In our gripper a flat plate of hard-anodised aluminium, 7.7 mm wide, pushes on the heel of each finger. As the finger swings, the contact creeps about 1.1 mm along the plate, and plain rubbing there costs grip we can't spare. Design a roller to go between them.

It turns on a hardened needle, 2 mm in diameter, held across a pocket 5.4 mm wide. From the needle's axis, the pocket floor is 2.95 mm away, and a customer's mounting plate comes as near as 2.48 mm with the finger fully closed. The push is 47 N at most, 180 times a minute, with grease and no dust cover. Quantity: 10,000 a year.

The mounting plate sets the limit: a radius under 2.48 mm. I take 4.6 mm diameter, which leaves 0.18 mm there, less 0.05 mm of play on the needle, and 0.65 mm to the pocket floor. Going as large as that allows keeps the pressure on the aluminium plate down and leaves a 1.25 mm wall round the bore.

A length of 5 mm fills the 5.4 mm pocket with 0.2 mm free at each end and spreads the 47 N to about 10 N per millimetre. The bore is 2.1 mm, so the roller turns freely on the 2 mm needle with a film of grease.

It is turned from 420 stainless bar, hardened, and ground outside. Small chamfers on the outer edges keep them from cutting into the anodised plate, and the bore is opened at both ends so the needle finds its way in.

The model, in OpenSCAD:

```openscad
// Heel roller.

$fn = 96;
eps = 0.01;

EDGE = 0.3;  // edge break and lead-in
SMALL_EDGE = 0.15;
ROLLER_D = 4.6;
ROLLER_L = 5;  // with the fingers shut, the lower roller stays inside the underside mounting face
ROLLER_BORE = 2.1;

// The room of a through hole along Z, countersunk at both ends.
module sunk_bore(d, mouth, length) {
    end = length / 2;
    sink = (mouth - d) / 2;
    rotate_extrude()
        polygon([
            [0, -end - eps],
            [mouth / 2, -end - eps],
            [mouth / 2, -end],
            [d / 2, sink - end],
            [d / 2, end - sink],
            [mouth / 2, end],
            [mouth / 2, end + eps],
            [0, end + eps]
        ]);
}

module roller() {
    difference() {
        hull() {
            cylinder(d = ROLLER_D, h = ROLLER_L - 2 * SMALL_EDGE, center = true);
            cylinder(d = ROLLER_D - 2 * SMALL_EDGE, h = ROLLER_L, center = true);
        }
        sunk_bore(ROLLER_BORE, ROLLER_BORE + 2 * EDGE, ROLLER_L);
    }
}

roller();
```
